A relay's 110 V coil, 8,800 turns of 0.075 mm enamelled wire, needs a former that also carries the pivot of a small indicator lever. Heights count from the yoke's foot, on which it stands, and distances from the axis of the 7 mm core. The core's head comes down to 16.8 mm, over a 0.25 mm insulating film; the stack varies by about 0.18 mm and must not be loose.

The yoke's upright is 11.5 mm from the axis. On the opposite side a deck offers two ribs at 13.4 mm to seat against, and a 6.2 x 1.8 mm slot, centred at 16.1 mm height, that comes out at 19.4 mm. The lever's 2.4 mm eyes turn at 11.5 mm toward the deck and 18.2 mm height; its cheeks are 27.4 mm apart inside and 29.4 outside. The winding may near 130 °C. Yearly need: 300,000.

Heat and thin walls point to glass-filled flame-retardant nylon, PA6-GF30 V0. Two slides form the winding space and the pivot pegs, and a core pin forms the bore.

The bore starts at 7.2 mm and the barrel is 9.2 mm. Flanges of 1 mm leave 14.3 mm between them, and winding out to 19.2 mm gives 71.5 mm². The wire's copper takes 38.9 mm² of that, or 54%, which a winding machine can place.

To take up the stack's variation, three pips on the top flange are moulded about 0.44 mm high and crushed to 0.25 mm as the core is riveted. The coil is then tight whichever way the tolerances fall.

Toward the deck the flanges run out to a shelf that seats on the ribs. A 6 x 1.6 mm tenon passes through the slot and is hot-staked behind. The cut for the winding stops 15 mm from the axis, past the shelf but short of the staked head, so that the head holds on all four sides; a cut out to 20.6 mm would take the 0.6 mm lip off its underside. A bar 27.2 mm long carries the 2.2 mm pegs. They reach 1 mm beyond the inner faces of the lever's cheeks, and their 0.25 mm chamfer is too small to lead the cheeks over them: each cheek must be spread by 1 mm as the lever goes on.

Toward the deck the flanges end at 9.8 mm, where the bar begins, and the top one joins it. If they ended level with the winding, at 9.6 mm, a slit 0.2 mm wide and 1.5 mm long would be left on each side of the shelf, and mould steel that thin would soon break.

The model, in CadQuery:

```python
"""Bobbin."""

from math import cos, prod, radians, sin, tan
import cadquery as cq

DRAFT = 0.6
PLAY = 0.2  # running fits of mouldings
DECK_AT = 9.6
DECK_T = 3.5
RIB_H = 2.5
DECK_TOP = DECK_AT + DECK_T
COIL_X, FOOT_Z, COIL_D, COIL_H, FLANGE, FLARE = 29, 4.6, 20.6, 16.3, 1, 12
TAPE = 0.2
SHELF_W, BAR_W, BAR_H = 13.5, 3.6, 4.1
WINDING_D, BARREL_D, TENON_W, TENON_H, TENON_HEAD = 19.2, 9.2, 6, 1.6, 0.6
STACK_PIP_D, STACK_PIP_H, STACK_PIP_AT, MOULDED_PIP_D = 1.2, 0.25, 4.4, 0.9  # crushed as the core is riveted
CORE_D = 7
WINDING_H = COIL_H - 2 * FLANGE
WINDING_CUT = 15  # from the axis: past the shelf, short of the tenon's head
SHELF = DECK_TOP + RIB_H - COIL_X
FULCRUM_X = 17.5
FULCRUM_Z = 22.8
FULCRUM_D = 2.2
LEVER_W = 29.4
LEVER_INSIDE = 27.4
BAR_L = LEVER_INSIDE - PLAY


def stud_length(head_d, head_h, d):
    """The length of shank that is upset into a head."""
    return head_h * (head_d / d) ** 2


def flange_face(extra=0):
    """Round at the yoke, with two corners toward the deck."""
    r, flat = COIL_D / 2 - TAPE + extra, WINDING_D / 2 + TAPE + extra  # the flat meets the bar, without a slit
    x, y = -r * sin(radians(FLARE)), r * cos(radians(FLARE))
    corner = (-flat, y - (flat + x) * tan(radians(FLARE)))
    return (
        cq.Workplane("XY")
        .moveTo(x, y)
        .lineTo(*corner)
        .lineTo(corner[0], -corner[1])
        .lineTo(x, -y)
        .threePointArc((r, 0), (x, y))
        .close()
    )


staked = True

head = TENON_HEAD, TENON_W + 2 * TENON_HEAD, TENON_H + 2 * TENON_HEAD
if not staked:
    head = prod(head) / TENON_W / TENON_H, TENON_W, TENON_H
pip_d, pip_h = STACK_PIP_D, STACK_PIP_H
if not staked:
    pip_d, pip_h = MOULDED_PIP_D, stud_length(STACK_PIP_D, STACK_PIP_H, MOULDED_PIP_D)

shelf = cq.Workplane("XY", origin=(SHELF, 0, 0)).box(-SHELF, SHELF_W, COIL_H, centered=(False, True, False))
bar = cq.Workplane("XY", origin=(SHELF, 0, COIL_H - FLANGE)).box(BAR_W, BAR_L, BAR_H, centered=(False, True, False))

# tenon, hot-staked behind the deck
tenon_x, tenon_z = DECK_AT - COIL_X, COIL_H - FLANGE + TENON_H / 2
tenon = (
    cq.Workplane("XY", origin=(tenon_x, 0, tenon_z))
    .box(DECK_T + RIB_H, TENON_W, TENON_H, centered=(False, True, True))
)
tenon_head = cq.Workplane("XY", origin=(tenon_x - head[0], 0, tenon_z)).box(*head, centered=(False, True, True))

# room for the winding
winding = (
    cq.Workplane("XZ", origin=(0, 0, COIL_H / 2))
    .rect(2 * WINDING_CUT, WINDING_H)
    .extrude(BAR_L / 2, both=True, taper=-DRAFT)
)

barrel = cq.Workplane("XY").circle(BARREL_D / 2).extrude(COIL_H)
fulcrum = (
    cq.Workplane("XZ", origin=(FULCRUM_X - COIL_X, 0, FULCRUM_Z - FOOT_Z))
    .circle(FULCRUM_D / 2)
    .extrude(LEVER_W / 2, both=True)
    .faces("<Y or >Y")
    .chamfer(0.25)
)

# they take up the tolerances under the core's head
pips = (
    cq.Workplane("XY", origin=(0, 0, COIL_H))
    .polarArray(STACK_PIP_AT, 180, 360, 3)
    .circle(pip_d / 2)
    .extrude(pip_h)
)

core = cq.Workplane("XY").circle((CORE_D + PLAY) / 2).extrude(COIL_H, taper=-DRAFT)

result = (
    flange_face()
    .extrude(COIL_H)
    .union(shelf)
    .union(bar)
    .union(tenon)
    .union(tenon_head)
    .cut(winding)
    .union(barrel)
    .union(fulcrum)
    .union(pips)
    .cut(core)
)
```
